- Lines the inner face of a robot's rear column, toward the food trays, and keeps spills out of the column.
- Datum: floor, midway between the drive wheels; y rearward.
- Behind it: four steel tray brackets whose upright legs have their faces at y = 223. Their tongues, 140 mm wide and 3 mm thick, point forward with tops at z = 332, 538, 744 and 950. Nuts hang 2 mm below each tongue.
- Screws for the white outer shell pass at x = ±24, 24 mm below each tongue's top, and at x = ±61, z = 1,087, where the shell's bosses end at y = 234.
- The shell's rim is at y = 227. The trays reach back to y = 218.
- Below: an opening in a drip liner, 172 mm wide, from the column forward to y = 168. Its lip is 2.5 mm thick, with its top at z = 291. Liquid must land beyond the lip.
- Drinks, sauces, daily wiping.
- 1,000 a year.

Liquid running down the face is the main problem. At its foot the cover turns into an apron that reaches 58 mm forward and falls 4 mm. Its edge hangs 3.5 mm past the outside of the lip and 1.5 mm above it. The apron widens to 178 mm, so that drops leave at the front edge and not at the sides into the opening.

The face stands at y = 220, 2 mm behind the trays, and its 3 mm wall rests on the brackets' legs.

Each tongue passes through a slot 142 × 8 mm. The slot has 1 mm of room above and at the sides, and 4 mm below, so that the hanging nuts go through as the cover is pushed on. Left open, the slots would let spills into the column: liquid running down the face bridges 1 mm above a tongue and follows the bracket's bend down behind the cover. So once the cover is screwed on, and before the trays go in, the gap all round each tongue is closed with a bead of neutral-cure silicone sealant. Whoever takes the cover off later has to cut the four beads, and lay new ones when it is back.

The shell's screws clamp the cover as well: eight pass through plain holes, and two sit in wells near the top.

Black ABS, injection-moulded, wipes clean. Apron and wells run along the tool's opening direction, so no slides are needed. The apron's back edge is as wide as the wall above it, 170.4 mm. If it were 1 mm less, the apron would be 0.3 mm narrower than the wall on each side at the face, and as it then widens forward, that would be an undercut.

The part in FreeCAD (millimetres):

```python
"""Rear cover."""

import math

import FreeCAD as App
import Part
from FreeCAD import Vector

WALL = 3
SEAM, WIDE_SEAM = 0.4, 0.8  # gap between two covers; where one is fixed to the deck and the other to a frame
DRAFT = 1.5
WELL_D = 10  # room for a screw's head
CLEAR = {3: 3.4, 4: 4.5, 5: 5.5, 6: 6.6, 8: 9}  # clearance holes
RIM_CY = 164  # where white meets black
RIM_R = 63
RIM_Y = RIM_CY + RIM_R
FLARE_X = 275  # the column sweeps out into the shoulder about this line
FLARE_Z = 456
COVER_Y = 220  # black faces toward the trays
COVER_W = 95
COVER_ROUND = 5
COVER_LEAN = 8
REAR_TOP, REAR_ROUND = 1113, 60
REAR_SCREW_X, REAR_SCREW_Z = 61, 1087
LINER_TOP = 335
LINER_X = 204
NOTCH_W = 172
LIP_TOP = 291
APRON_L, APRON_T, APRON_FALL, APRON_SPREAD = 58, WALL, 4, 4  # the cover ends in a slope that drips past the lip of its notch
TAIL_Z = LIP_TOP + 1.5 + APRON_FALL  # the cover's lower edge
TRAY_Z = [348 + 206 * k for k in range(4)]
CARRIER_Z = -16
BRACKET_T = 3
TONGUE_W = 140
REAR_BOSS = (24, 24)  # screws of the rear cover (x, down)


def tan(degrees):
    return math.tan(math.radians(degrees))


def peg(at, way, d, length, draft=0.5):
    """A boss or pin: d across at its seat, widening along way."""
    if draft:
        return Part.makeCone(d / 2, d / 2 + length * tan(draft), length, at, way)
    return Part.makeCylinder(d / 2, length, at, way)


FORE = Vector(0, -1, 0)


def beside(face, top):
    """What is cut from both sides of the column: its flank runs up, sweeps out at the foot, and closes over the top."""
    rise = Vector(0, 0, top - FLARE_Z)
    crown = Vector(COVER_W - REAR_ROUND, 0, top)
    upper = face.translated(rise)
    cut = [
        face.extrude(rise),
        face.revolve(Vector(FLARE_X, 0, FLARE_Z), FORE, 90),
        upper.revolve(crown, FORE, 90),
        upper.rotated(crown, FORE, 90).extrude(Vector(-crown.x, 0, 0)),
    ]
    return cut + [s.mirror(Vector(0, 0, 0), Vector(1, 0, 0)) for s in cut]


def flank(x, y, r, start, stop):
    """Plan of what lies outside the column's side: an arc and its two tangents; the angles are those of its normal, from +x toward the column's own end."""
    def normal(degrees):
        a = math.radians(degrees)
        return Vector(math.cos(a), math.sin(a), 0)

    centre = Vector(x, y, FLARE_Z)
    p0, middle, p1 = [centre + normal(a) * r for a in (start, (start + stop) / 2, stop)]
    first = p0 + normal(start + 90) * 95
    last = p1 + normal(stop - 90) * 50
    arc = Part.Arc(p0, middle, p1).toShape()
    lines = Part.makePolygon([
        p1,
        last,
        Vector(FLARE_X - 15, last.y, FLARE_Z),
        Vector(FLARE_X - 15, first.y, FLARE_Z),
        first,
        p0,
    ])
    return Part.Face(Part.Wire([arc] + lines.Edges))


def black_skin(inset=0):
    """The inner cover of the column, solid. With an inset it is the room inside, open toward the white shell and below."""
    r, top, past = COVER_ROUND, REAR_TOP - REAR_ROUND, 5 * bool(inset)
    y = COVER_Y + r
    x = COVER_W - (RIM_Y - y) * tan(COVER_LEAN) - r / math.cos(math.radians(COVER_LEAN))
    y0, y1 = COVER_Y + inset, RIM_Y - SEAM + past
    z0, z1 = LINER_TOP + SEAM - past, top + 2 * REAR_ROUND
    skin = Part.makeBox(2 * LINER_X, y1 - y0, z1 - z0, Vector(-LINER_X, y0, z0))
    return skin.cut(beside(flank(x, y, r - inset, -COVER_LEAN, -80), top)).removeSplitter()


TONGUE_Z = [z + CARRIER_Z for z in TRAY_Z]
REAR_TOP_BOSSES = [Vector(x, COVER_Y + 14, REAR_SCREW_Z) for x in (-REAR_SCREW_X, REAR_SCREW_X)]


def apron():
    """It widens toward its lower edge, so that nothing runs off its sides; it starts as wide as the wall, so that there is no undercut."""
    sections = []
    for out in (-WALL, APRON_L):
        share = (out + WALL) / (APRON_L + WALL)
        x = NOTCH_W / 2 - WIDE_SEAM + APRON_SPREAD * share
        y = COVER_Y - out
        z = TAIL_Z - share * APRON_FALL
        sections.append(Part.makePolygon([
            Vector(-x, y, z),
            Vector(x, y, z),
            Vector(x, y, z + APRON_T),
            Vector(-x, y, z + APRON_T),
            Vector(-x, y, z),
        ]))
    return Part.makeLoft(sections, True, True)


def cover_face(cover):
    """Adds the cover's tail and apron in the liner's notch, and cuts the slots for the tray brackets."""
    tail_w = NOTCH_W - 2 * WIDE_SEAM
    tail = Part.makeBox(tail_w, WALL, LINER_TOP - TAIL_Z + 5, Vector(-tail_w / 2, COVER_Y, TAIL_Z))
    faced = cover.fuse(tail).removeSplitter().fuse(apron()).removeSplitter()
    openings = []
    for z in TONGUE_Z:
        w, h = TONGUE_W + 2, 2 * BRACKET_T + 2  # silicone sealant closes the gap round the tongue
        slot = Part.makeBox(w, WALL, h, Vector(-w / 2, COVER_Y, z - BRACKET_T - h / 2))
        openings.append(slot.makeFillet(1, [e for e in slot.Edges if abs(e.Length - WALL) < 1e-6]))
        for x in (REAR_BOSS[0], -REAR_BOSS[0]):
            openings.append(Part.makeCylinder(CLEAR[5] / 2, WALL, Vector(x, COVER_Y, z - REAR_BOSS[1]), Vector(0, 1, 0)))
    return faced.cut(openings).removeSplitter()


def rear_cover_wells():
    return [peg(at - Vector(0, WALL, 0), FORE, WELL_D - 1, at.y - COVER_Y, DRAFT) for at in REAR_TOP_BOSSES]


cover = black_skin().cut(black_skin(WALL))
cover = cover.multiFuse([peg(at, FORE, WELL_D + 3, at.y - COVER_Y - 1, DRAFT) for at in REAR_TOP_BOSSES]).removeSplitter()
cover = cover.cut(rear_cover_wells())
cover = cover.cut([peg(at, FORE, CLEAR[4], WALL, 0) for at in REAR_TOP_BOSSES])

result = cover_face(cover)
Part.show(result)
```
